Each front leg of our lifter is a channel, open below, with a castor on a moving plate inside. We need a piece that ties the leg's two side walls together ahead of that plate.

Measure from the castor's swivel axis and from the floor. The walls are 3 mm thick; their inner faces are 87 mm inboard and 53 mm outboard. Each has a slot 20.3 mm long and 6.3 mm high, centred 37 mm ahead and 73 mm up. The nose wall's inner face is 72 mm ahead.

The castor's plate is 68 mm square with 6 mm corners, and lies between 70 and 76 mm up. It rocks 3.5 degrees each way about a cross axis 115 mm behind the swivel and 34 mm up, and must never touch your piece.

The nose may hit a wall with 134 kg at 0.9 m/s. We need 400 a year.

The slots put the tie at the same height as the moving plate, so it has to reach round that plate. It is a flat 6 mm piece of 5052, cut by laser and welded in, with no bends.

A strip 26 mm wide crosses the leg from 39 to 65 mm ahead of the axis, 7 mm short of the nose wall. At each wall it runs back to 21 mm, which gives the 20 mm tabs a shoulder on both sides. The tabs are 3 mm long and end flush with the walls' outsides, where they are welded.

The notch between is 78 mm wide with 6 mm corners, 5 mm clear of the plate in front and on both sides. When the plate dips 3.5 degrees, its upper front edge moves about 2.3 mm ahead (42 × sin 3.5°, less 0.3), so more than 2 mm stays free. Strength in a collision is to be tested.

The part in FreeCAD (millimetres):

```python
"""Leg tie, as it lies in the left leg; in the right one it is turned over.

The origin is on the castor's swivel axis at the tie's underside, 70 mm above the floor. x runs ahead, y outboard, z up.
"""

import FreeCAD as App
import Part
from FreeCAD import Vector

HALF_WIDTH = 250
CHASSIS_T = 3
RAIL_INSIDE = HALF_WIDTH - CHASSIS_T
BAY_HALF = 104  # the bay between the legs
SHELF_T = 6
TAB_W = 20
SHELF_REACH = 34  # beyond the swivel axis
FRONT_TAB_X = 694
TIE_W, TIE_GAP = 26, 5  # a tie closes each leg ahead of its castor's shelf
CASTOR_Y = 194
FRONT_CASTOR_X = 657


def across_leg(rear, front, tab):
    """About a swivel axis; a tab at each end goes through the rail and the inner wall."""
    inner, outer = BAY_HALF + CHASSIS_T - CASTOR_Y, RAIL_INSIDE - CASTOR_Y
    plate = Part.makeBox(front - rear, outer - inner, SHELF_T, Vector(rear, inner, 0))
    tabs = Part.makeBox(TAB_W, outer - inner + 2 * CHASSIS_T, SHELF_T,
                        Vector(tab - TAB_W / 2, inner - CHASSIS_T, 0))
    return plate.fuse(tabs).removeSplitter()


room, tab = SHELF_REACH + TIE_GAP, FRONT_TAB_X - FRONT_CASTOR_X
tie = across_leg(tab - TAB_W / 2 - SHELF_T, room + TIE_W, tab)
clearance = Part.makeBox(2 * room, 2 * room, SHELF_T, Vector(-room, -room, 0))
upright = [e for e in clearance.Edges if e.BoundBox.ZLength > SHELF_T / 2]
clearance = clearance.makeFillet(6, upright)

result = tie.cut(clearance).removeSplitter()
Part.show(result)
```
